This cover closes a sheet-steel box on a glass lifter and carries the 1.6 kg vacuum pump inside, so that both come out together. The box's opening is 168.5 mm wide and 272 mm long over the outside of the walls; measure from its inner long edge and from mid-length. M4 nuts wait at 9, 84.25 and 159.5 mm across, 127 mm to each side of the middle, and at 9 mm across, 43 mm to each side. Two more sit in the outer wall, 10 mm below the opening and 43 mm to each side. The pump hangs on four M6 rubber mounts on a 108 × 52 mm pattern centred 86 mm across. The box turns and tilts with the lifter, in dust and damp. The need is 300 a year.

Two of the nuts are in the outer wall, so the cover has to turn that corner. One fold makes a 20 mm lap down over the wall, with 0.2 mm of clearance. The lap also stiffens the long edge and keeps dust and splashes off the joint there. It is no seal: when the lifter tilts until the cover is underneath, the lap opens upward and can catch rain, so the lifter should not be left that way in the wet.

DC01 sheet of 1.5 mm is enough for a pump that weighs 16 N, since ten screws hold the sheet round its edge. The M4 screws get 4.5 mm holes, to take up the tolerance of a folded box and its coat. Four 6.6 mm holes take the pump's M6 screws from outside, so the pump can be fitted to the cover on the bench.

The two corners on the inner long edge and the lap's two lower corners are rounded to 2 mm for the fitter's hands. Rounding the inner edge alone would leave two square corners on the lap, just where the fitter takes hold. At this number a laser-cut blank with a single fold needs no tool of its own.

The part in CadQuery (millimetres):

```python
"""Pump cover."""

import cadquery as cq

SHEET, BEND_R, CORNER_GAP = 1.5, 1.5, 0.2
FOLD = SHEET + BEND_R
BOX_L = 272
PUMP_W = 168.5
BOX_H = 105
LAP = 20
SCREW_EDGE, SCREW_MID, LAP_SCREW = 9, 43, 10
M4_HOLE = 4.5
M6_HOLE = 6.6
PUMP_X = 86
PUMP_HOLES = [(x, y) for x in (-54, 54) for y in (-26, 26)]


def end_screws(width):
    return [(x, side * (BOX_L / 2 - SCREW_EDGE)) for side in (-1, 1) for x in (SCREW_EDGE, width / 2, width - SCREW_EDGE)]


STRIP_SCREWS = [(SCREW_EDGE, side * SCREW_MID) for side in (-1, 1)]
LAP_SCREWS = [(side * SCREW_MID, BOX_H - LAP_SCREW) for side in (-1, 1)]
PUMP_SCREWS = [(PUMP_X + x, y) for x, y in PUMP_HOLES]


def angle_section(edge, heel, lap=LAP):
    """Sheet that lies on z = 0 from its edge to the heel, where a lap is folded down."""
    inner = heel - SHEET
    return (
        cq.Workplane("XZ")
        .moveTo(edge, 0)
        .lineTo(inner - BEND_R, 0)
        .tangentArcPoint((inner, -BEND_R), relative=False)
        .lineTo(inner, SHEET - lap)
        .lineTo(heel, SHEET - lap)
        .lineTo(heel, SHEET - FOLD)
        .threePointArc((heel - FOLD * (1 - 0.5**0.5), SHEET - FOLD * (1 - 0.5**0.5)), (heel - FOLD, SHEET))
        .lineTo(edge, SHEET)
        .close()
    )


width = PUMP_W
holes = PUMP_SCREWS
d = M6_HOLE

outer = width + CORNER_GAP + SHEET
part = (
    angle_section(0, outer)
    .extrude(BOX_L / 2, both=True)
    .edges("|Z and <X")
    .fillet(2)
    .edges("|X and <Z")
    .fillet(2)  # the lap's lower corners
)
part = (
    part.faces(">Z")
    .workplane(origin=(0, 0, 0))
    .pushPoints(end_screws(width) + STRIP_SCREWS)
    .hole(M4_HOLE)
    .pushPoints(holes)
    .hole(d)
)
lap_holes = (
    cq.Workplane("YZ", origin=(outer, 0, 0))
    .pushPoints([(y, z - BOX_H) for y, z in LAP_SCREWS])
    .circle(M4_HOLE / 2)
    .extrude(-SHEET)
)

result = part.cut(lap_holes)
```
